- Shows the outline of a tube-shaped instrument on a robot's camera head, to try clearances and handling. It must be inert: closed, with no bore and no working part.
- Datum: the head's tilt axis, which crosses its pan axis; heights are above it. Left and right are as seen from the front.
- About 300 mm long overall, with a deeper, rounded front part and a round nose.
- Sits on a flat bed at height 26, which reaches from 90 mm ahead of the axis to 60 mm behind, over a plastic bar 25 mm wide and 26 mm high that runs from 64 mm ahead of the axis to 70 mm behind. The bar is screwed down from below the bed and has M6 threads in its left side, at height 41, 55 mm ahead and 61 mm behind.
- A ledge hangs over the bed at height 97, from 60 mm ahead to 30 mm behind.
- A wall stands 22 mm to the right of centre along the bed. Its front edge slopes from 90 mm ahead at the bed to 60 mm ahead at the ledge.
- Nothing may sweep beyond 215 mm from the pan axis.
- Outdoors; 60 a year.

Only the outline matters and the bar carries the load, so this is a thin printed shell. PA12 powder needs no mould for 60 a year and forms the rounded front and the box behind it in one piece. It is painted.

The rear box is 32 mm wide and its top lies at height 95, 2 mm under the ledge and 6 mm from the wall. It is open below as far as the bar reaches, and drops over the bar with 0.3 mm of play each side. This is done on the bench, for the ledge leaves no room above; bar and shell then slide in together from the left, and the bar is screwed down from below. Two 6.6 mm holes on the left meet the bar's threads.

Bed and bar close the underside, but they end before the box does. Without a floor of its own there, the shell would have an opening 32 mm long and 25.6 mm wide. So it has one 3 mm thick, from 71 to 102 mm behind the axis. The 1 mm left to the bar's end lets the shell drop over it.

The front part is 47 mm wide and hollow, with 2.5 mm side walls. A 20 mm hole into the rear box lets loose powder out; it is hidden once the shell is fitted.

The 23 mm nose is solid but for a dimple 6 mm deep, so there is no bore. It ends 203 mm ahead of the axis, inside the permitted sweep.

CAD program (OpenSCAD, mm):

```openscad
// Dummy shell. The outline of the tube-shaped payload: a closed, inert shell over a plastic bar, which shuts its underside together with the bed.

$fn = 96;
eps = 0.01;

bed_top = 26;
dummy_y = [-203, 105];
dummy_neck_y = -88;
dummy_w = 32;
dummy_top = 95;
dummy_nose_z = 54;
dummy_pin = [-55, 41];
dummy_drop = [[0, 53, 13], [0, 82, 23.5], [0, 100, 9]];  // circles of the fore end's section
core_w = 25;
core_side_y = 61;
core_room = [-85, 102];
clear_6 = 6.6;

nose = dummy_y[0];
tail = dummy_y[1];

// A box between two x, two y and two z.
module block(xs, ys, zs) {
    translate([xs[0], ys[0], zs[0]])
        cube([xs[1] - xs[0], ys[1] - ys[0], zs[1] - zs[0]]);
}

// Puts a profile across y, with the piece's x and z; it extrudes toward -y.
module facing_y(y) {
    translate([0, y, 0]) rotate([90, 0, 0]) children();
}

module drop_section(grow = 0) {
    hull()
        for (c = dummy_drop)
            translate([c[0], c[1]]) circle(c[2] + grow);
}

// A disc whose upper rim is rounded.
module rounded_disc(r, h, rim) {
    rotate_extrude()
        polygon(concat(
            [[0, 0], [r, 0]],
            [for (a = [0 : 3.75 : 90]) [r - rim + rim * cos(a), h - rim + rim * sin(a)]],
            [[0, h]]
        ));
}

module fore_end() {
    facing_y(dummy_neck_y)
        hull()
            for (c = dummy_drop)
                translate([c[0], c[1], 0])
                    rounded_disc(c[2], dummy_neck_y - nose - 30, 5);
}

module bar_cover() {
    r = 6;
    facing_y(tail)
        linear_extrude(tail - dummy_neck_y + 14)
            hull() {
                translate([-dummy_w / 2, bed_top])
                    square([dummy_w, dummy_top - bed_top - r]);
                for (side = [-1, 1])
                    translate([side * (dummy_w / 2 - r), dummy_top - r]) circle(r);
            }
}

module nose_rod() {
    d = 23;
    bevel = 1.5;
    translate([0, nose, dummy_nose_z]) rotate([-90, 0, 0])
        hull() {
            cylinder(h = bevel, r1 = d / 2 - bevel, r2 = d / 2);
            translate([0, 0, bevel]) cylinder(h = 40 - bevel, d = d);
        }
}

difference() {
    union() {
        fore_end();
        bar_cover();
        nose_rod();
    }

    // a shallow dimple
    translate([0, nose - eps, dummy_nose_z]) rotate([-90, 0, 0])
        cylinder(h = 6 + eps, d = 10);

    // hollow of the fore end
    facing_y(dummy_neck_y - 3)
        linear_extrude(dummy_neck_y - nose - 41) drop_section(-2.5);

    // room for the bar
    difference() {
        block([-core_w / 2 - 0.3, core_w / 2 + 0.3], core_room, [bed_top - eps, dummy_top - 3]);
        // floor behind the bar, which ends at 70; it runs into the walls
        block([-core_w / 2 - 1, core_w / 2 + 1], [71, core_room[1] + 1], [bed_top - 1, bed_top + 3]);
    }

    // lets the powder out
    translate([0, core_room[0] + eps, 72]) rotate([90, 0, 0])
        cylinder(h = 12 + eps, d = 20);

    // pin holes
    for (y = [dummy_pin[0], core_side_y])
        translate([-dummy_w / 2 - eps, y, dummy_pin[1]]) rotate([0, 90, 0])
            cylinder(h = 5 + eps, d = clear_6);
}
```
